This is the scrubber's right flank, 50 a year. It must come off alone for service, with only the rear hatch open and the skirt below removed. Distances are out from the centre line; y is positive to the rear; heights are from the floor.

Outside face at 298, flush with the mask, which ends at y -300.4. The rear panel's inner face is at y 446.8. At the foot lies the frame's base plate, its top at 219.8, with 5.5 mm holes 281 out at y -240, 120 and 380; M5 screws come up through them from below. At the top, M5 threads in a frame rail 250 out, at y 140, 260 and 380, end at 857.8. The welded frame strays by 3 mm. The holes for these threads are drilled after welding, from a jig on the base plate, so they keep their places in plan; slotted shims take up the height. The hatch's rim lands at 862.

People lean on it. Trim is glued outside.

A flat sheet of this size would drum and dent, so all four edges are folded in. The panel is 1.21 mm DC01, laser-cut, bent and coated, with its cut edges brushed round for the hands that lift it.

The top flange reaches in to 240, over the frame's threads. Its underside is at 860.8, which leaves 3 mm for shims, as much as the frame may stray. Its holes are 6.5 for M5, to let the panel shift. The foot flange is 30 wide and carries clinch nuts in 6.4 holes, because nobody can hold a nut inside. The front and rear flanges, also 30 wide, only stiffen.

A plain front edge is too weak to lean on. Taken as a strip 300 wide, built in at foot and top, it gives 200 × 642³ / (192 × 206 000 × 44) = 30 mm under 200 N, at some 220 MPa, where DC01 may stay bent. So this edge is folded in as well, from 4 above the foot to 4 below the top, like the rear one. As these two folds stop short of foot and top, they count as only propped there. With a fold 22 wide the strip still reaches some 175 MPa, and DC01 may yield from 140. With 30 it has 9600 mm⁴ and gives 200 × 642³ / (48 × 206 000 × 9600) = 0.6 mm, at some 95 MPa.

The front edge stands 1.9 behind the mask, and the rear flange 3 ahead of the rear panel. No hole breaks the outside face, so the trim sticks to clean sheet.

CAD program (CadQuery, mm):

```python
"""Right panel."""

import cadquery as cq

SKIN = 1.21
PLATE = 4.76
BEND_R = 1.6
SKIN_SETBACK = SKIN + BEND_R
CLINCH_HOLE = 6.4
CAGE_PLAY = 3
CAGE_HOLE = 6.5
HALF = 298  # to the outside of a side panel
REAR = 448
SHOULDER = 862
SEAM_Y = -300  # mask to side panel
PANEL_GAP = 1.5
PANEL_FRONT_Y = SEAM_Y + PANEL_GAP
SHOULDER_X = 240  # inner edge of a side panel's top flange
PANEL_FOOT_X, PANEL_SCREW_X = 268, 281
PANEL_SCREW_YS = (-240, 120, 380)  # at the foot
SHOULDER_SCREW_YS = (140, 260, 380)  # under the hatch, so that a side panel comes off alone
BASE_Z = 215
BASE_TOP = BASE_Z + PLATE
CAGE_X = 250


def channel(plane, low, high, low_x, high_x, length, along):
    """A sheet bent at both ends of the panel's side, its flanges reaching in to low_x and high_x."""
    return (
        plane.polyline([
            (-low_x, low),
            (-HALF, low),
            (-HALF, high),
            (-high_x, high),
            (-high_x, high - SKIN),
            (-HALF + SKIN, high - SKIN),
            (-HALF + SKIN, low + SKIN),
            (-low_x, low + SKIN),
        ])
        .close()
        .extrude(length)
        .edges(along).edges(">>X[1]").fillet(BEND_R)
        .edges(along).edges("<X").fillet(SKIN_SETBACK)
    )


end = REAR - SKIN - CAGE_PLAY

panel = channel(
    cq.Workplane("XZ", origin=(0, end - SKIN_SETBACK, 0)),
    BASE_TOP, SHOULDER, PANEL_FOOT_X, SHOULDER_X,
    end - PANEL_FRONT_Y - 2 * SKIN_SETBACK, "|Y",
)

# people lean on these edges
edge_flanges = channel(
    cq.Workplane("XY", origin=(0, 0, BASE_TOP + 4)),
    PANEL_FRONT_Y, end, PANEL_FOOT_X, PANEL_FOOT_X,
    SHOULDER - BASE_TOP - 8, "|Z",
)

result = (
    panel.union(edge_flanges)
    .copyWorkplane(cq.Workplane("XY", origin=(0, 0, SHOULDER)))
    .pushPoints([(-CAGE_X, y) for y in SHOULDER_SCREW_YS])
    .hole(CAGE_HOLE, 2 * SKIN)
    .copyWorkplane(cq.Workplane("XY", origin=(0, 0, BASE_TOP + SKIN)))
    .pushPoints([(-PANEL_SCREW_X, y) for y in PANEL_SCREW_YS])
    .hole(CLINCH_HOLE, 2 * SKIN)
)
```
